A syringe's plunger must stop exactly at zero, and the zero differs a little from one glass barrel to the next. We want an adjustable stop for it.

The plunger's carrier is a tube with an external thread, 13 mm in diameter, 0.75 mm pitch and 11.5 mm long. This part sits on it and lands on the end face of the instrument's body when the plunger reaches zero. The tube enters the body through an open channel, 14 mm wide and round at the bottom, so the part has to reach beyond that. A flat strip runs parallel to the tube, 11.5 mm below its axis. A rubber strip in the carrier's thread already supplies drag against creeping.

The user sets it by finger, against about 30 N mm. The thumb may drive it home with 20 N. 1 µL is 2.4 mm of travel; settings to 0.05 µL should be easy. 2,000 a year, ethanol wipes.

A threaded ring gives fine setting with one piece. One turn moves it 0.75 mm, or 0.31 µL, so an eighth of a turn is 0.04 µL. Eight flutes round the rim give the finger that step to feel.

It is moulded in ABS on a core that unscrews, which forms the thread without a second operation.

The outside is 16 mm. That laps the edge of the 14 mm channel by 1 mm, or 0.45 mm at the flutes, and stays 3.5 mm clear of the strip below.

At 3.5 mm long the ring holds more than four turns of thread, and the carrier's 11.5 mm leaves it room to move both ways. The wall is 1.5 mm, and 0.95 mm under the flutes. The landing face is flat; the rear edge is bevelled.

CAD program (CadQuery, mm):

```python
"""Stop ring."""

import cadquery as cq

RING_THREAD = 13
RING_D = 16
RING_L = 3.5
FLUTES = 8

ring = (
    cq.Workplane("XZ")
    .polyline([
        (RING_THREAD / 2, 0),
        (RING_D / 2, 0),
        (RING_D / 2 - 0.05, RING_L - 1.2),
        (RING_D / 2 - 0.6, RING_L),
        (RING_THREAD / 2, RING_L),
    ])
    .close()
    .revolve(360, (0, 0, 0), (0, 1, 0))
)

flutes = (
    cq.Workplane("XY")
    .polarArray(RING_D / 2 + 0.4, 0, 360, FLUTES)
    .circle(0.95)
    .extrude(1.5 * RING_L, both=True)
)

result = ring.cut(flutes)
```
